- Shows the type, ratings and port diagram on top of a hydraulic valve, readable for the valve's life.
- Datum: centre of the body's top face, x along the valve. The flat is 65 mm long and 45 mm wide.
- Two M3 threads, 6.5 mm deep, lie at x = ±24.5 mm on the centre line.
- Four mounting bolts sit in 9.5 mm counterbores at (21.5, ±15.5) and (-19, ±16.25) mm. A fitter must reach them with the plate in place.
- A coil stands 32.7 mm from the centre at each end and has to slide off freely.
- The print needs as much area as the bolts leave.
- Oil, cleaning and a warm body; no load beyond handling.
- 20,000 a year.

The four bolt heads decide the outline. A 64 × 20 mm band runs between the two rows of counterbores, and a 28 × 45 mm panel crosses it between the two pairs. The panel adds 28 × 25 = 700 mm² of print to the band's 1,280 mm². It is centred at x = 1.25 mm, because the bolt pattern is not symmetrical, and so clears the counterbores by 1.5 mm on both sides. The closest point is 0.75 mm, at the band's edge.

The band ends 0.7 mm short of each coil. Inner corners have 4 mm fillets and outer ones 1.5 mm, which leaves no sharp points to catch a hand or a cloth.

Two 3.4 mm holes take M3 screws with 0.4 mm of play. The plate is blanked from 0.5 mm 5052 aluminium strip and printed. It carries no load, so thin sheet is enough, and the alloy doesn't rust where the print is scratched.

The model, in OpenSCAD:

```openscad
// Nameplate.

$fn = 96;

BOLTS = [[21.5, -15.5], [21.5, 15.5], [-19, 16.25], [-19, -16.25]];  // ISO 4401-03
PLATE_T = 0.5;
PLATE_R = 1.5;
PLATE_FILLET = 4;
PLATE_BAND = [64, 20];
PLATE_CROSS = [28, 45];
PLATE_CROSS_X = (BOLTS[0][0] + BOLTS[2][0]) / 2;
PLATE_SCREWS = [[-24.5, 0], [24.5, 0]];
M3_CLEAR = 3.4;

module rounded_rectangle(size, r) {
    offset(r = r)
        square([size[0] - 2 * r, size[1] - 2 * r], center = true);
}

module cross() {
    difference() {
        // fillet the four inner corners
        offset(r = -PLATE_FILLET) offset(delta = PLATE_FILLET)
            union() {
                rounded_rectangle(PLATE_BAND, PLATE_R);
                translate([PLATE_CROSS_X, 0])
                    rounded_rectangle(PLATE_CROSS, PLATE_R);
            }
        for (p = PLATE_SCREWS)
            translate(p) circle(d = M3_CLEAR);
    }
}

module plate() {
    linear_extrude(height = PLATE_T) cross();
}

plate();
```
